An automatic spray gun is held ahead of a painting arm's wrist by this part. Datum: the front face of a steel tool disc, 66 mm across, and its axis; x ahead, z up.

- The part is joined for good to the disc's face, across its middle.
- Gun: 0.5 kg, with a flat side that lies 4 mm beside the axis, parallel to it. Two M6 threads, 18 mm apart, centred at x 77, z −40. They lie along the spray direction, 33° above x.
- Hoses at the gun's back may tug with 30 N sideways.
- The gun comes off for cleaning with one hex key.
- Wet paint, water and cleaning agents daily; no coating that could flake into the paint.
- 1,200 a year, ordered booth by booth.

Paint and daily cleaning without a coating point to stainless steel. The gun's flat side is parallel to the axis, so a flat plate standing on the disc does the job without a bend. It is laser-cut from 304, which needs no tooling when orders come singly, and welded to the disc.

The plate is 8 mm thick and centred on the axis, which puts its face 4 mm to the side, where the gun wants it. At the disc it is 18 mm high. A sideways tug of 30 N at the gun, 77 mm out, bends it there with 30 × 77 / 192 = 12 MPa, far below the steel's yield. The thickness mainly keeps the gun steady.

From the disc the arm narrows, then turns down to a foot with two 6.6 mm holes on the 33° line. The holes set the spray angle, but their 0.6 mm of play round the M6 screws, over 18 mm, lets the gun tip by 1.9° each way. Tipped nose down as far as it will go before the screws are tightened, it goes back the same way after cleaning. It then points 31° above x instead of 33°, which the arm makes up for if its path is taught with the gun tipped so.

The part in CadQuery (millimetres):

```python
"""Gun post. x = 0 lies 105 behind the disc's front face; y = 0 and z = 0 are on its axis."""

import math
import cadquery as cq


def polar(radius, angle, centre=(0, 0)):
    return centre[0] + radius * math.cos(math.radians(angle)), centre[1] + radius * math.sin(math.radians(angle))


FLANGE_X = 100
CLEAR = {3: 3.4, 4: 4.5, 5: 5.5, 6: 6.6, 8: 9, 10: 11, 12: 13.5, 16: 18}
POST_T = 8
GUN_AT = (182, -40)
GUN_TILT = 33
GUN_SCREWS = (-9, 9)
POST = [(FLANGE_X + 5, -9, 0), (166, -5, 4), (160, -56, 6), (196, -52, 8), (200, -24, 8), (182, -14, 6), (182, 5, 3), (FLANGE_X + 5, 9, 0)]
GUN_HOLES = [polar(s, GUN_TILT, GUN_AT) for s in GUN_SCREWS]

post = (
    cq.Workplane("XZ")
    .polyline([(x, z) for x, z, _ in POST])
    .close()
    .extrude(POST_T / 2, both=True)
)
for x, z, r in POST:
    if r:
        post = post.edges("|Y").edges(cq.selectors.NearestToPointSelector((x, 0, z))).fillet(r)

holes = cq.Workplane("XZ").pushPoints(GUN_HOLES).circle(CLEAR[6] / 2).extrude(POST_T, both=True)

result = post.cut(holes)
```
